- Purpose: it ends the hollow column of a felling head and carries the hydraulic rotator that the column hangs from.
- Below, on the same axis: the column, a steel tube of 300 mm outside diameter and 12 mm wall.
- Above: the rotator's flange, 424 mm across and 50 mm thick, with twelve 22 mm holes on a 366 mm circle, the first at 15 degrees from the fore-and-aft line. Its bolts are M20 × 80.
- The rotator's case passes down into the column. Its pilot is 269.9 mm across and 20 mm long; below that it is slimmer.
- Loads: 25 kN m of tilting moment, about 32 kN of hanging weight and 4,100 N m of torque.
- The rotator's seat must be flat and true to the column.
- Outdoor use; 60 columns a year.

The seat must be true after the tube is welded on, and that settles the order of work. A ring is plasma-cut from S355 and turned. It is welded to the tube and only then faced, bored to 270 mm and tapped.

The outside matches the rotator's 424 mm. The bore guides the pilot and lies inside the tube's 276 mm.

An M20 × 80 bolt reaches 30 mm past the rotator's flange. At 40 mm thick, the ring holds all of that, 1.5 times the bolt's diameter. Tilting moment and hanging weight pull the worst bolt with 4 × 25 / (12 × 0.366) + 32 / 12 = 25 kN, or about 104 MPa in its thread.

The bolt circle leaves 23 mm between the tube and the threads for the weld. The threads run right through, so their lower mouths are countersunk to 21 mm before welding, while that side can still be reached.

The part in CadQuery (millimetres):

```python
"""Column flange."""

import cadquery as cq

FLANGE_D = 424
FLANGE_T = 40
FLANGE_PCD, FLANGE_BOLTS = 366, 12
ROTATOR_D = 270

result = (
    cq.Workplane("XY")
    .circle(FLANGE_D / 2)
    .circle(ROTATOR_D / 2)
    .extrude(FLANGE_T)
    .edges("%CIRCLE")
    .chamfer(1)
    .faces("<Z")
    .workplane(origin=(0, 0, 0))
    .polarArray(FLANGE_PCD / 2, 180 / FLANGE_BOLTS, 360, FLANGE_BOLTS)
    .cskHole(20, 21, 90)  # break the open mouths of the tapped holes
)
```
